Please design the body of a stool's seat mechanism. It joins column, seat plate and sliding backrest.

Datum: column axis, at the body's underside; y runs to the rear.
- Column socket: 34.8 mm body, with a collar below the floor.
- Bridge: a 57.8 × 56 × 3 mm plate round the socket's upper end, underside at 20 mm, welded to the socket and both walls.
- Seat plate: underside at 53 mm, welded on; its down-turned lips face each other at y = -85 and 149.
- Backrest foot: 38.1 × 12.7 mm, sliding just over the floor under two welded guides, 57.6 mm wide, at y = 73 and 196. Below it a 10 mm screw head travels from y = 38 to 78 and must stop there. At y = 126 an M8 bolt rises from a tapped block, welded below.
- Lever: 9.5 mm rod, crossing at y = 0, 43.8 mm up. It pivots 39 mm to the right, in a fork that starts at 32 mm. Its left end may drop by 10 degrees.

Behind y = 173 stay below 28.5 mm. Loads: 1,100 N at 150 mm off the axis; 4.8 kN at the bolt. 20,000 a year.

One U-shaped channel does all of this: its floor carries the socket and the backrest's foot, and its walls carry the plate. It is 3 mm S355 sheet from a progressive die, with 3.2 mm inside bends.

The inside is 58 mm wide, which takes the guides with 0.2 mm a side and puts the right wall's outer face against the fork. The walls reach up to 53 mm from y = -84 to 148, so they fit between the plate's lips. Behind that they step down to 27 mm, under the height limit, and the floor runs on to y = 202 to carry the rear guide.

The floor has a 35 mm hole for the socket, a 10 mm hole for the bolt and a 50 × 11 mm slot, whose ends stop the screw head after 40 mm. The floor doesn't hold the socket upright alone: the seat's load tips it with 1,100 N × 150 mm = 165 Nm, which would bend 3 mm sheet for good. The floor and the bridge, 20 mm apart, pass this on to the walls as a pair of 8.3 kN forces along their planes.

Each wall has a 10.7 mm wide slot for the lever. The left one is about 22 mm high: its top holds the lever at rest and its foot leaves room for the 10 degrees. The right one, close to the pivot, needs only 12.7 mm.

CAD program (FreeCAD, mm):

```python
"""Housing. A channel that takes the upright's foot; the lever rests against the top of the slot in its left wall."""

from math import radians, tan
import FreeCAD as App
import Part
from FreeCAD import Vector

HUB_LOW = 100
LIFT_MIN = 315
RAISED = 84
RELEASE_H = 6
TUBE_Z = HUB_LOW + 2  # the tube reaches right down the hub
CYLINDER_TOP = TUBE_Z + LIFT_MIN + RAISED
SEAT_Z, SHEET, BEND_R = 526, 3.04, 3.2
PLATE_Z = SEAT_Z - SHEET
PLATE_BOLT_Y = (-68, 132)
PLATE_MARGIN = 17
PLATE_ENDS = PLATE_BOLT_Y[0] - PLATE_MARGIN, PLATE_BOLT_Y[1] + PLATE_MARGIN  # inside its two lips
HOUSING_Z, HOUSING_W, HOUSING_FRONT, HOUSING_REAR, HOUSING_TAIL_H, HOUSING_CHIN, HOUSING_STEP = 470, 58, -45, 202, 27, 12, 35
HOUSING_NOSE, HOUSING_SHOULDER = PLATE_ENDS[0] + 1, PLATE_ENDS[1] - 1  # the walls reach from lip to lip
SOCKET_D = 34.8
WELD_PLAY = 0.2
FORK_L = 14
PIVOT_X = -(HOUSING_W / 2 + SHEET + FORK_L / 2)
ROD_D = 9.525
LEVER_CLEAR = 2  # over the release pin at rest, since the taper may seat that much deeper
ROD_Z = CYLINDER_TOP + RELEASE_H + LEVER_CLEAR + ROD_D / 2
LEVER_ROOM = 10
SLOT_PLAY = 1.2
KNOB_Y = 126
STUD_HOLE = 10
BAR_NOSE_Y = 46
BACK_SLIDE = 20
STOP_HEAD = (10, 6)
STOP_FROM_NOSE = 12


def round_bottom(box, r):
    """The box with its two lower edges along y rounded."""
    middle = box.BoundBox.Center.z
    edges = [e for e in box.Edges if e.BoundBox.YLength > 1 and e.BoundBox.ZMax < middle]
    return box.makeFillet(r, edges)


def channel(inside, length, height, t, r):
    """A U bent from sheet, standing on z = 0 and running along +y."""
    outer = Part.makeBox(inside + 2 * t, length, height, Vector(-inside / 2 - t, 0, 0))
    inner = Part.makeBox(inside, length, height, Vector(-inside / 2, 0, t))
    return round_bottom(outer, r + t).cut(round_bottom(inner, r))


def slot(a, b, width, depth):
    """A round-ended slot between the centres a and b, extruded by the vector depth."""
    along = (b - a).normalize() * (width / 2)
    across = along.cross(depth).normalize() * (width / 2)
    wire = Part.Wire([
        Part.LineSegment(a + across, b + across).toShape(),
        Part.Arc(b + across, b + along, b - across).toShape(),
        Part.LineSegment(b - across, a - across).toShape(),
        Part.Arc(a - across, a - along, a + across).toShape(),
    ])
    return Part.Face(wire).extrude(depth)


HOUSING_H = PLATE_Z - HOUSING_Z
SLIDE_Y, SLIDE_SLOT = BAR_NOSE_Y + STOP_FROM_NOSE, (2 * BACK_SLIDE - 1, STOP_HEAD[0] + 1)
STOP_X = HOUSING_W / 2 + SHEET
LEVER_SLOTS = {1: (0, (STOP_X - PIVOT_X) * tan(radians(LEVER_ROOM))), -1: (0.8, 2.4)}  # side: the rod's room above and below its place at rest


def housing_wall():
    """A wall's upper edge: y, height, corner radius."""
    return [(HOUSING_FRONT, HOUSING_CHIN, 3), (HOUSING_NOSE, HOUSING_STEP, 6), (HOUSING_NOSE, HOUSING_H, 3), (HOUSING_SHOULDER, HOUSING_H, 3),
            (HOUSING_SHOULDER, HOUSING_STEP, 3), (HOUSING_SHOULDER + 25, HOUSING_TAIL_H, 6), (HOUSING_REAR, HOUSING_TAIL_H, 5)]


def lever_slot(side):
    """The heights of the slot's two centres in that wall, and its width."""
    above, below = LEVER_SLOTS[side]
    return ROD_Z - HOUSING_Z + above - SLOT_PLAY / 2, ROD_Z - HOUSING_Z - below + SLOT_PLAY / 2, ROD_D + SLOT_PLAY


# side profile of the walls
outline = [(HOUSING_REAR, 0), (HOUSING_FRONT, 0)] + [(y, z) for y, z, _ in housing_wall()]
points = [Vector(-HOUSING_W, y, z) for y, z in outline]
profile = Part.Face(Part.makePolygon(points + points[:1])).extrude(Vector(2 * HOUSING_W, 0, 0))
for y, z, r in housing_wall():
    corner = Vector(0, y, z)
    edge = min(profile.Edges, key=lambda e: e.CenterOfMass.distanceToPoint(corner))
    profile = profile.makeFillet(r, [edge])

housing = (
    channel(HOUSING_W, HOUSING_REAR - HOUSING_NOSE, HOUSING_H, SHEET, BEND_R)
    .translated(Vector(0, HOUSING_NOSE, 0))
    .common(profile)
)

# socket, slide slot and stud hole in the floor
housing = housing.cut([
    Part.makeCylinder((SOCKET_D + WELD_PLAY) / 2, SHEET),
    slot(
        Vector(0, SLIDE_Y - SLIDE_SLOT[0] / 2, 0),
        Vector(0, SLIDE_Y + SLIDE_SLOT[0] / 2, 0),
        SLIDE_SLOT[1],
        Vector(0, 0, SHEET),
    ),
    Part.makeCylinder(STUD_HOLE / 2, SHEET, Vector(0, KNOB_Y, 0)),
])

# lever slots in the walls
for side in LEVER_SLOTS:
    high, low, width = lever_slot(side)
    housing = housing.cut(slot(Vector(0, 0, low), Vector(0, 0, high), width, Vector(side * HOUSING_W, 0, 0)))

result = housing.removeSplitter()
Part.show(result)
```
